- Keeps a pair of angular contact bearings in the housing at the foot of a lifting screw.
- Datum: the screw's axis; z = 0 on top of the bearings.
- Bearings: outer ring 52 mm outside and 40.1 mm inside; the inner ring turns.
- Housing: 74 mm across; its top face is 0.2 mm below the bearings. Four M5 threads on a 63 mm circle.
- A gear turns above: its 38 mm hub passes down to z = 0, and its teeth begin at z = 15.
- The housing's own M8 screws, on a 95 mm circle, must stay reachable; their heads are 13 mm across.
- Load: normally none, as the weight presses down. If the lift runs onto its lower stop, the drive can push the screw up with 12 kN.
- Greased, under covers. 60 a year.

The cap must press on the outer ring only and stay under the gear. A flat ring does both. Its 44 mm bore covers 4 mm of the outer ring, clears the turning inner ring by 2 mm and the gear's hub by 3 mm. Outside it matches the housing at 74 mm, which leaves the M8 heads free.

The upward push gives 3 kN at each screw, 7.5 mm outside the middle of the contact. The rim stands clear of the housing, so nothing keeps it level, and the cap bends as a whole ring, most of all midway between two screws. The push on a quarter of the ring is centred 21.6 mm from the axis and its screw stands at 31.5 mm, which leaves 3 kN x 9.9 mm / (2 sin 45°) = 21 N m on a section of 15 x 6.35 mm: about 210 MPa. S235 yields at 235 MPa, so the cap holds, with little to spare. The M5 screws are tightened to 3 N m only, about 3 kN each, and set with thread lock; full torque would bend the cap for good. With 5 mm screw heads on top the stack is 11.4 mm high, so 3.6 mm remains to the teeth.

The bearings stand 0.2 mm proud, so the cap clamps them before it touches the housing. No spigot is needed, and the ring can be laser-cut from plate, drilled 5.5 mm and zinc-plated.

The model, in build123d:

```python
"""Bearing cap."""

import math
from build123d import *

CLEAR = {3: 3.4, 4: 4.5, 5: 5.5, 6: 6.6, 8: 9, 10: 11, 12: 13.5, 16: 17.5, 20: 22}  # ISO 273 clearance holes
HOUSING_D = 74
HOUSING_BORE = 44
CAP_H, CAP_PCD = 6.35, 63
UP = (0, 0, 1)
UNDER = (Align.CENTER, Align.CENTER, Align.MAX)


def row(way, points):
    """Places whose z points that way."""
    return [Plane(origin=p, z_dir=way).location for p in points]


def level(z, points, way=UP):
    return row(way, [(x, y, z) for x, y in points])


def circle(d, count, start=0, at=(0, 0)):
    angles = [math.radians(start + 360 * k / count) for k in range(count)]
    return [(at[0] + d / 2 * math.cos(a), at[1] + d / 2 * math.sin(a)) for a in angles]


def holes(places, d, depth):
    with Locations(*places):
        Cylinder(d / 2, depth, align=UNDER, mode=Mode.SUBTRACT)


def outline(plane, points, radius=0):
    with BuildSketch(plane) as s:
        with BuildLine():
            Polyline(*points, close=True)
        make_face()
        if radius:
            fillet(s.vertices(), radius)
    return s.sketch


def turned(points):
    """Half a section, as (diameter, z)."""
    return outline(Plane.XZ, [(d / 2, z) for d, z in points])


CAP_HOLES = circle(CAP_PCD, 4)

with BuildPart() as p:
    revolve(turned([(HOUSING_BORE, 0), (HOUSING_D, 0), (HOUSING_D, CAP_H), (HOUSING_BORE, CAP_H)]), Axis.Z)
    holes(level(CAP_H, CAP_HOLES), CLEAR[5], CAP_H)

result = p.part
```
